A polypropylene guide cap on a connector cleaner has an open mouth that must be kept free of dust, and opened by a thumb before a loose plug is pushed in. From the cap's rear end, its mouth is at 19.1 mm. The cap is 11.7 mm wide; its sides lie 3.5 mm from the axis on the joining side and 4.3 mm on the other. On the joining side a welding rib, 8.4 mm long across the cap and 0.5 mm proud, stands at 1.0 mm. The cover must swing through 180° to lie back out of the way, stay attached, stay shut in a tool bag, and bear a 10 N tug. Plan for 100,000 a year.

It has to stay shut, so the cover is moulded in the shut position, with a living hinge that tends to return there. Moulded in one piece with the cap, a shut cover would block the core that forms the mouth. It is therefore a separate polypropylene part, welded on by its foot.

The shape is an L: an arm along the cap's side and a 1.9 mm thick lid over the mouth. The lid is 12.8 × 10.8 mm, larger than the cap all round, which gives the thumb an edge.

The hinge is 0.35 mm thick, 1.5 mm long and 8.4 mm wide. A 10 N tug puts 10 / (0.35 × 8.4) = 3.4 MPa in it. The foot has a groove that fits the sides of the welding rib, but is only 0.25 mm deep. At 0.5 mm, the rib's full height, the foot would sit flat on the cap from the start, and no rib would be left over to melt into a sound weld. At 0.25 mm, the upper 0.25 mm of the rib melts and spreads between foot and cap as the foot is pressed down.

A lip 5 mm wide overlaps the cap's far edge by 0.8 mm. As the cover swings, the lip has to spring about 0.5 mm past that edge, so it holds the cover shut. The thumb's force for this needs testing.

The part in CadQuery (millimetres):

```python
"""Cap cover. An L on a living hinge. It is moulded shut and apart from the cap, and its foot is welded on.
The cap's rear end is at x = 187 and its mouth at x = 206.1; y = 0 is the axis, and the joining side is +y"""

import math

import cadquery as cq

LENGTH = 208
DRAFT = 0.6
PLAY = 0.1
TIP_START = 187
CAP_END = 206.1
CAP_KEY_SIDE = -4.3
CAP_HINGE_SIDE = 3.5
COVER_START, COVER_HALF, COVER_W = 190.6, 6.4, 10.8
HINGE_L, HINGE_T, HINGE_HALF, FOOT_TOP = 1.5, 0.35, 4.2, 4.8
WELD_RIB, LIP_L, LIP_W = (188, 0.6), 0.8, 5
MELT = 0.25  # height of the cap's rib that is left to melt


def weld_groove():
    """Locates the cover's foot on the cap's rib, and is shallower than the rib, whose top melts into the weld"""
    x, high = WELD_RIB[0], WELD_RIB[1] - MELT
    low = CAP_HINGE_SIDE - PLAY
    slope = high / math.tan(math.radians(70))
    return (
        cq.Workplane("XY")
        .polyline([(x - 0.5, low), (x + 0.5, low), (x + 0.5 - slope, low + high), (x - 0.5 + slope, low + high)])
        .close()
        .extrude(HINGE_HALF, both=True)
    )


inner, outer, lid, foot_end = CAP_HINGE_SIDE + PLAY, COVER_W / 2, CAP_END, COVER_START - HINGE_L
cover = (
    cq.Workplane("XY")
    .polyline([(COVER_START, inner), (lid, inner), (lid, -outer), (LENGTH, -outer), (LENGTH, outer), (COVER_START, outer)])
    .close()
    .extrude(COVER_HALF, both=True, taper=DRAFT)
)
for side, r in (("<Y", 2.5), (">Y", 0.7)):
    cover = cover.faces("|Z").edges(side).fillet(r)

web, bend = FOOT_TOP - HINGE_T, 0.4
hinge = (
    cq.Workplane("XY")
    .moveTo(TIP_START, CAP_HINGE_SIDE)
    .lineTo(foot_end, CAP_HINGE_SIDE)
    .lineTo(foot_end, web - bend)
    .tangentArcPoint((bend, bend))
    .lineTo(COVER_START + 1, web)
    .lineTo(COVER_START + 1, FOOT_TOP)
    .lineTo(TIP_START + bend, FOOT_TOP)
    .tangentArcPoint((-bend, -bend))
    .close()
    .extrude(HINGE_HALF, both=True)
)

lip = (
    cq.Workplane("XY")
    .polyline([
        (lid + PLAY, -outer + PLAY / 2),
        (lid + PLAY, CAP_KEY_SIDE - PLAY),
        (lid - LIP_L, CAP_KEY_SIDE - 0.3),
        (lid - LIP_L, -outer + PLAY / 2),
    ])
    .close()
    .extrude(LIP_W / 2, both=True)
)

result = cover.union(hinge).cut(weld_groove()).union(lip)
```
